On the tap changer's turning shaft, a glass-epoxy tube 100 across with an 8 mm wall, each phase needs a bracket. It carries a sliding contact carrier in front and a resistor behind.

Datum: shaft axis and bracket mid-height, x toward the carrier. Four M8 × 25 screws enter along ±y at heights ±22, through 5 mm struts seated on flats at y = ±62. Their tips must stand in the tube's wall. The carrier slides on two upright 10 mm pins at x = 76, y = ±19. Its decks face each other at heights ±27 and need 1.5 travel each way. Its spine, 14 wide, starts at x = 64. Interrupters 52 across stand at radius 105, 36° either side of x; keep 5 clear. The resistor, about 1 kg, bolts to the plane x = -62 with M5 at y = ±51, heights ±40.

A jammed phase can see 92 N m. Hot oil; 900 a year.

Pads, lug and wings in four directions round one bore call for a casting. I use A356 in sand, parted at y = 0, with the bore cored and then finished to 100.06 to slide over the tube.

The sleeve is about 94 high with an 8 mm wall, thickened to 12 at the side flats so the M8 threads have length. A 25 mm screw passes 5 of strut and 12 of thread, and its last 8 mm stand in the tube's wall as a pin. At 92 N m, four tips at radius 50 carry 460 N each.

The front lug is 51 high between decks 54 apart, so its machined faces are the stops for the 1.5 mm travel. It holds both pins in press-fit bores, and a slot 18 wide clears the spine by 2 each side. At 58 wide it stays nearly 7 mm off the interrupters.

Behind, two pairs of wings are milled to one plane for the resistor's four M5 screws.

The part in CadQuery (millimetres):

```python
"""Mount. Its origin is the brief's datum, but TAP_Z, RING_Z, PLATE_TOP and DECKS are heights from a level 75 above it."""

import math
import cadquery as cq

COARSE = {4: 0.7, 5: 0.8, 6: 1, 8: 1.25, 10: 1.5, 12: 1.75}
TAP_DRILL = {4: 3.3, 5: 4.2, 6: 5, 8: 6.8, 10: 8.5, 12: 10.2}
PRESS = 0.02
DRAFT, CAST_R = 1.5, 3  # degrees on the walls, and the radius of inside corners
STOCK, SMALL_STOCK = 4, 2.5  # height of the cuts that mill the stops, and the stock on the machined faces
SLOPE = math.tan(math.radians(DRAFT))
TAP_Z = -31
RING_Z = -120
CONTACT_T = 10
SHAFT_R = 50
MOUNT_H = 94
MOUNT_R = 58
MOUNT_PAD = 62
MOUNT_SCREWS = 44
SLIDE_X = 76
SLIDE_Y = 19
SLIDE_PIN = (10, 80)
MOUNT_LUG_X, MOUNT_LUG_W, MOUNT_SLOT_X, MOUNT_SLOT_W = 87, 58, 62, 18
CARRIER_FLOAT = 1.5  # each way, until a deck meets the lug
PLATE_TOP = RING_Z + CONTACT_T / 2
DECKS = ((PLATE_TOP, -102), (-48, TAP_Z - CONTACT_T / 2), (46, 56))
GRID_X = -62
BAR_H = 14
BAR_ROWS = 80
BAR_SCREWS = 102
SLIDES = [(SLIDE_X, side * SLIDE_Y) for side in (-1, 1)]
MOUNT_LUG_H = DECKS[1][0] - DECKS[0][1] - 2 * CARRIER_FLOAT


def tapped_hole(d, depth, spare=3):
    """A blind thread along +z; the core hole goes some pitches on, to the drill's point."""
    core, end = TAP_DRILL[d] / 2, depth + spare * COARSE[d]
    return (
        cq.Workplane("XZ")
        .polyline([(0, 0), (d / 2, 0), (d / 2, depth), (core, depth), (core, end), (0, end + 0.6 * core)])
        .close()
        .revolve(360, (0, 0, 0), (0, 1, 0))
    )


def mount_core():
    """It leaves a lead-in at each end of the bore."""
    r, end = SHAFT_R - SMALL_STOCK, MOUNT_H / 2
    half = [(r, end - 5), (r + 7, end + 2), (r + 7, end + 25), (0, end + 25)]
    return (
        cq.Workplane("XZ")
        .polyline([(x, -z) for x, z in half[::-1]] + half)
        .close()
        .revolve(360, (0, 0, 0), (0, 1, 0))
    )


def mount_casting():
    """It parts at y = 0; the bore is cored."""
    edge, pad, back = BAR_SCREWS / 2 + 6, MOUNT_PAD + SMALL_STOCK, GRID_X - SMALL_STOCK

    def wedge(z, half):
        ridge = half + SLOPE * pad
        return (
            cq.Workplane("YZ")
            .polyline([(-pad, z - half), (0, z - ridge), (pad, z - half), (pad, z + half), (0, z + ridge), (-pad, z + half)])
            .close()
            .extrude(80, both=True)
        )

    # for the resistor
    root = (BAR_ROWS - BAR_H) / 2 + 1
    rib = (
        cq.Workplane("XZ")
        .polyline([(MOUNT_R - 0.5, root - 7), (MOUNT_R + 1, root - 2), (MOUNT_R + 8, root), (MOUNT_R - 0.5, root)])
        .close()
        .revolve(360, (0, 0, 0), (0, 1, 0))
        .edges(cq.selectors.RadiusNthSelector(1))
        .fillet(4)
    )
    wing = (
        wedge(BAR_ROWS / 2, BAR_H / 2 - 1)
        .union(rib)
        .intersect(
            cq.Workplane("XY")
            .polyline([(back, -edge), (-12, -edge + 2), (-12, edge - 2), (back, edge)])
            .close()
            .extrude(MOUNT_H, both=True)
        )
    )

    pads = (
        cq.Workplane("XY")
        .polyline([(-10, -pad), (10, -pad), (14, 0), (10, pad), (-10, pad), (-14, 0)])
        .close()
        .extrude(MOUNT_H, both=True)
    )
    # lug for the carrier
    lug = (
        cq.Workplane("XZ", origin=(MOUNT_LUG_X / 2, 0, 0))
        .rect(MOUNT_LUG_X, MOUNT_LUG_H + 2 * SMALL_STOCK)
        .extrude(MOUNT_LUG_W / 2, both=True, taper=DRAFT)
    )
    return (
        cq.Workplane("YX")
        .circle(MOUNT_R)
        .extrude(MOUNT_H, both=True)
        .union(pads)
        .edges("|Z")
        .filter(lambda e: MOUNT_R - 3 < abs(e.Center().y) < MOUNT_R)
        .fillet(CAST_R)
        .intersect(wedge(0, MOUNT_H / 2 - 1))
        .union(lug)
        .edges(cq.selectors.BoxSelector((40, -30, -30), (MOUNT_R + 1, 30, 30), boundingbox=True))
        .fillet(CAST_R)
        .union(wing)
        .union(wing.mirror("XY"))
    )


machined = cq.Workplane("XY", origin=(GRID_X, 0, 0)).box(
    200, 2 * MOUNT_PAD, 2 * MOUNT_H, centered=(False, True, True)
)
# room for the carrier's spine
slot = cq.Workplane("XY", origin=(MOUNT_SLOT_X, 0, 0)).box(
    MOUNT_LUG_X, MOUNT_SLOT_W, MOUNT_H, centered=(False, True, True)
)
# stops for its decks
stops = (
    cq.Workplane("XY", origin=(MOUNT_SLOT_X, 0, 0))
    .pushPoints([(0, 0, side * (MOUNT_LUG_H + STOCK) / 2) for side in (-1, 1)])
    .box(MOUNT_LUG_X, 2 * MOUNT_R, STOCK, centered=(False, True, True))
)
bore = cq.Workplane("XY").circle(SHAFT_R + 0.03).extrude(MOUNT_H, both=True)
screws = (
    cq.Workplane("XZ")
    .pushPoints([(0, k * MOUNT_SCREWS / 2) for k in (-1, 1)])
    .circle(8 / 2)
    .extrude(MOUNT_PAD, both=True)
)
pins = (
    cq.Workplane("XY")
    .pushPoints(SLIDES)
    .circle((SLIDE_PIN[0] - PRESS) / 2)
    .extrude(MOUNT_LUG_H / 2, both=True)
)
thread = tapped_hole(5, 13).val()
threads = (
    cq.Workplane("YZ", origin=(GRID_X, 0, 0))
    .rarray(BAR_SCREWS, BAR_ROWS, 2, 2)
    .eachpoint(lambda loc: thread.moved(loc), useLocalCoordinates=True)
)

result = (
    mount_casting()
    .cut(mount_core())
    .intersect(machined)
    .cut(slot)
    .cut(stops)
    .cut(bore)
    .cut(screws)
    .cut(pins)
    .cut(threads)
)
```
